Under a soldering robot's wire feeder, a spring and a lever's tail lie open between two walls. Cover them from below and from the front. It comes off for service with a hex key. 300 a year; flux fume settles on it, and it gets wiped with solvent.

Neighbours, with y rearward and z up from the feed roller's axis:
- Two walls, each 6 mm thick, 59 mm over their outer faces.
- Their bottom edges lie at z -68, from y -8 to y 44. Their front edges lie at y -8, from z -33 down. The corner between is rounded by 1.2 mm. At z -33 each front edge begins with an inside rounding of 3.2 mm, so it is straight only below z -36.2.
- An M3 thread in the middle of each bottom edge, at y 20.
- A plate closes the rear at y 44.
- The front cover's lip ends the front at z -35.

Solvent and flux would soon mark a painted cover, so this one is bare 304 stainless, 1 mm thick. It is cut by laser and bent once, into an L that wraps the lower front corner of both walls.

The inside radius of the bend is 1 mm. The walls' corners are rounded by 1.2 mm, so the sheet lies on both edges without riding on the corner.

Only the bottom leg is screwed, with one M3 at each wall. The front leg needs no screws of its own: it is 32.5 mm high, stands against the front edges and is held by the bend. Two screws then free the whole cover downward.

I make it 59 mm wide, flush with the outer faces. It stops 0.5 mm before the rear plate and 1.5 mm below the front cover's lip, so the bend's tolerance doesn't make it jam against either. The front leg's top, at z -36.5, is then also 0.3 mm below the inside rounding of the walls' front edges.

CAD program (FreeCAD, mm):

```python
"""Feeder bottom cover."""

import math

import FreeCAD as App
import Part
from FreeCAD import Vector

CLEAR = {2: 2.4, 2.5: 2.9, 3: 3.4, 4: 4.5, 5: 5.5, 6: 6.6, 8: 9}
FEEDER_T = 6
FEEDER_REAR = 44
FEEDER_STEP = (-8, -33)
FEEDER_LOW = -68
CHEEK_X = -53
SKIN_T = 1
FEEDER_EDGES = (-FEEDER_T / 2, CHEEK_X - FEEDER_T / 2)
FEEDER_WIDTH = (CHEEK_X - FEEDER_T, 0)
FEEDER_BOTTOM_Y = 20


def folded(front, top, rear, low, t):
    """The section of a bent sheet, from the corners of its middle line."""
    x = FEEDER_WIDTH[0]
    cy, cz = front + 1.5 * t, low + 1.5 * t

    def side(r):
        """One side of the sheet, with bend radius r."""
        k = r * math.sqrt(0.5)
        start, end = Vector(x, cy - r, cz), Vector(x, cy, cz - r)
        upper, back = Vector(x, cy - r, top), Vector(x, rear, cz - r)
        edges = [
            Part.LineSegment(upper, start).toShape(),
            Part.Arc(start, Vector(x, cy - k, cz - k), end).toShape(),
            Part.LineSegment(end, back).toShape(),
        ]
        return edges, upper, back

    outer, outer_top, outer_rear = side(2 * t)
    inner, inner_top, inner_rear = side(t)
    rear_end = Part.LineSegment(outer_rear, inner_rear).toShape()
    top_end = Part.LineSegment(inner_top, outer_top).toShape()
    return Part.Face(Part.Wire(outer + [rear_end] + inner[::-1] + [top_end]))


def clearance(places, m, depth):
    return [Part.makeCylinder(CLEAR[m] / 2, depth, place) for place in places]


front, low = FEEDER_STEP[0] - SKIN_T / 2, FEEDER_LOW - SKIN_T / 2
section = folded(front, FEEDER_STEP[1] - 3.5, FEEDER_REAR - 0.5, low, SKIN_T)
cover = section.extrude(Vector(-FEEDER_WIDTH[0], 0, 0))
places = [Vector(x, FEEDER_BOTTOM_Y, FEEDER_LOW - SKIN_T) for x in FEEDER_EDGES]
cover = cover.cut(clearance(places, 3, SKIN_T))

result = cover
Part.show(result)
```
